An action camera rides on the nose of our quadcopter, above the flight camera. This part carries it; 3,000 a year.

Datum: ground under the centre of thrust, y to the tail, z up.
- Action camera: two fingers 3 mm thick, 6.3 mm apart centre to centre and 7.5 mm in end radius, with an M5 cross bolt. A thin M5 nut, 8 mm across flats and 2.5 mm thick, must stay captive.
- Two side plates, inner faces at x = ±10, joined by a 4 mm round bar at y = −96, z = 37.3. Their tops have notches from y = −107.7 to −101.3, down to z = 39.2.
- A lid, underside at z = 41 and 2 mm thick, with an opening 19.4 mm wide from its front edge to y = −97.5, where its corners have a radius of 1.1 mm.
- The flight camera's lens, 22.5 mm across, tilts up to 35° about y = −113, z = 25.

Full throttle loads a 150 g camera with about 10 N. Crashes are routine.

In a crash the camera should fold back and return instead of snapping its foot, so the mount is moulded in TPU.

It is held without screws of its own. The round bar passes through its rear. Two lugs, reaching 15 mm to each side, lie in the side plates' notches under the lid, which keeps them in. Lugs and notches are both 1.8 mm high, so it does not squeeze them. The body is 19.2 mm wide and rises into the lid's opening with almost 0.2 mm to spare on each side. Square rear corners would run 0.24 mm into the opening's rounded corners, so from z = 41 up they are rounded to 1.1 mm as well and stay 0.1 mm clear.

Three prongs leave gaps of 3.3 mm for the camera's 3 mm fingers. The middle prong is 3 mm thick, the outer two 4.3 mm. The bolt hole is 5.2 mm, at z = 50.7, so the fingers turn 0.7 mm clear of the body. A hexagon pocket 7.7 mm across flats grips the 8 mm nut.

Underneath, a round hollow of 11.75 mm radius, set at 35°, clears the tilted lens by 0.5 mm. The prongs taper upward so that they leave the mould.

The model, in CadQuery:

```python
"""Camera mount."""

import math
import cadquery as cq

ARM_T = 6
PLATE_T = 3
ROOM = 20
ARM_Z = 12
MIDDLE_Z = ARM_Z + ARM_T
DECK_Z = MIDDLE_Z + PLATE_T
TOP_Z = DECK_Z + ROOM
DRAFT = 1
LEAN = math.tan(math.radians(DRAFT))
PIVOT = (-113, 25)
TILT_RANGE = (0, 35)
BAR = (-96, 37.3)
BAR_D = 4
PRONG, PRONG_R, PRONG_T, PRONG_GAP, PRONG_X, PRONG_HOLE, PRONG_BEVEL = (-106.5, 50.7), 7.5, 3, 3.3, 9.1, 5.2, 0.4
MOUNT = [(-115.5, 38), (-115.2, 42.5), (-97.7, 42.5), (-97.65, TOP_Z), (-92.7, TOP_Z), (-92.5, 38), (-92.7, 34.2), (-99.4, 34.2), (-100, 38)]
MOUNT_X, MOUNT_LUG, LENS_ROOM = 9.6, (-107, -102, 39.2, 15), (11.75, -113.4)
NUT_POCKET = (7.7, 2.8)
LID_CORNER = (9.6, -97.6, 1.1)  # 0.1 inside a rear corner of the lid's opening, and its radius


def both_sides(half):
    """A right half outline, completed by its mirror image."""
    return [*half, *((-x, y) for x, y in half[::-1] if x)]


def polar(radius, degrees, centre=(0, 0)):
    return centre[0] + radius * math.cos(math.radians(degrees)), centre[1] + radius * math.sin(math.radians(degrees))


def side_plane(x):
    return cq.Workplane("YZ", origin=(x, 0, 0))


def nut_pocket():
    return (
        side_plane(NUT_POCKET[1] - PRONG_X)
        .center(*PRONG)
        .polygon(6, NUT_POCKET[0] / math.cos(math.radians(30)))
        .extrude(-2 * NUT_POCKET[1])
    )


def lens_room():
    """Room for the lens at full tilt."""
    front = cq.Workplane("XZ", origin=(0, LENS_ROOM[1], 0)).rect(10 * ROOM, 10 * ROOM).extrude(2 * ROOM)
    return (
        cq.Workplane("XY")
        .cylinder(2 * ROOM, LENS_ROOM[0])
        .rotate((0, 0, 0), (1, 0, 0), 90 - TILT_RANGE[1])
        .translate((0, *PIVOT))
        .intersect(front)
    )


(y, z), floor, parting = PRONG, MOUNT[1][1], MOUNT[0][1]
top, lean = z + PRONG_R + 1, (z + PRONG_R + 1 - floor) * LEAN * 0.6

prong_outline = (
    cq.Sketch()
    .push([PRONG])
    .circle(PRONG_R)
    .reset()
    .polygon([
        (y - PRONG_R - 0.8, floor),
        (y + PRONG_R + 0.8, floor),
        polar(PRONG_R, 6, PRONG),
        polar(PRONG_R, 174, PRONG),
        (y - PRONG_R - 0.8, floor),
    ])
    .clean()
)
gaps = cq.Workplane("XZ")
for a, b in ((-PRONG_X, -PRONG_T / 2 - PRONG_GAP), (-PRONG_T / 2, PRONG_T / 2), (PRONG_T / 2 + PRONG_GAP, PRONG_X)):
    gaps = gaps.polyline([(a, floor), (b, floor), (b - lean, top), (a + lean, top)]).close()
prongs = (
    side_plane(-PRONG_X)
    .placeSketch(prong_outline)
    .extrude(2 * PRONG_X)
    .intersect(gaps.extrude(-2 * y))
    .edges()
    .filter(lambda edge: edge.BoundingBox().zlen > 1)
    .chamfer(PRONG_BEVEL)
)

# what rounding takes off the body's rear corners in the lid; it tapers for the mould
x, rear, r = LID_CORNER
corners = (
    cq.Workplane("XY", origin=(0, 0, TOP_Z))
    .pushPoints([(-x, rear), (x, rear)])
    .rect(2, 2)
    .extrude(2)
)
for side in (-1, 1):
    cone = cq.Solid.makeCone(r, r - 2 * LEAN, 2, cq.Vector(side * (x - r), rear - r, TOP_Z))
    corners = corners.cut(cq.Workplane(obj=cone))

drafted = (
    cq.Workplane("XZ")
    .polyline(both_sides([(MOUNT_X - 0.1, parting - 5), (MOUNT_X, parting), (MOUNT_X - 0.1, parting + 5)]))
    .close()
    .extrude(-2 * y)
)
# lugs that the lid keeps in the side plates' notches
lugs = (
    cq.Workplane("XY", origin=(0, MOUNT_LUG[0], MOUNT_LUG[2]))
    .box(2 * MOUNT_LUG[3], MOUNT_LUG[1] - MOUNT_LUG[0], TOP_Z - MOUNT_LUG[2], centered=(True, False, False))
)
holes = (
    side_plane(0)
    .moveTo(*PRONG)
    .circle(PRONG_HOLE / 2)
    .moveTo(*BAR)
    .circle(BAR_D / 2 + 0.05)
    .extrude(MOUNT_X, both=True)
)

result = (
    side_plane(0)
    .polyline(MOUNT)
    .close()
    .extrude(MOUNT_X, both=True)
    .intersect(drafted)
    .union(lugs)
    .cut(lens_room())
    .cut(corners)
    .union(prongs)
    .cut(holes)
    .cut(nut_pocket())
)
```
